An air cylinder in a sheet loader has a 30 mm wide eye at each end, on 12 mm pins, and these parts fill the space on both sides of each eye to keep the cylinder near the middle. At one end the fixed lugs are 80 mm apart inside; at the other, two levers are 84 mm apart and turn 25 degrees at each stroke. Only small side forces arise, the place is dusty and not greased, and four go into each loader, so 480 a year.

The spacers rub lightly on steel without grease, so I make them of acetal, which slides dry and doesn't rust onto the pin. At 480 a year they are quickly turned from rod, and a mould would not pay for so plain a ring.

One length serves both ends. The narrower place sets it: (80 - 30) / 2 less 0.2 mm gives 24.8 mm, so eye and spacers have 0.4 mm of play in all between the lugs. Between the levers the play is 4.4 mm. The eye can stand 2.2 mm off the middle there, which the long cylinder tolerates, and the fitter can't mix up two lengths.

The 12.2 mm bore turns freely on the pin. The outside is 20 mm, which leaves a 3.9 mm wall, and all edges are broken by 0.5 mm.

The part in FreeCAD (millimetres):

```python
"""Eye spacer."""

import FreeCAD as App
import Part
from FreeCAD import Vector

BEAM = 80
HINGE_D = 12
HINGE_SLEEVE = 20
EYE_W = 30


def turned(*profile):
    """Revolves (diameter, z) corners about z."""
    points = [Vector(d / 2, 0, z) for d, z in profile]
    face = Part.Face(Part.makePolygon(points + points[:1]))
    return face.revolve(Vector(0, 0, 0), Vector(0, 0, 1), 360)


def bush_profile(bore, d, length, edge=0.5):
    """Outside and inside of a plain ring with broken edges."""
    return ([(d - 2 * edge, 0), (d, edge), (d, length - edge), (d - 2 * edge, length)],
            [(bore + 2 * edge, 0), (bore, edge), (bore, length - edge), (bore + 2 * edge, length)])


def bush(bore, d, length, edge=0.5):
    outside, inside = bush_profile(bore, d, length, edge)
    return turned(*outside, *inside[::-1])


EYE_SPACER = (HINGE_D + 0.2, HINGE_SLEEVE, (BEAM - EYE_W) / 2 - 0.2)

result = bush(*EYE_SPACER)
Part.show(result)
```
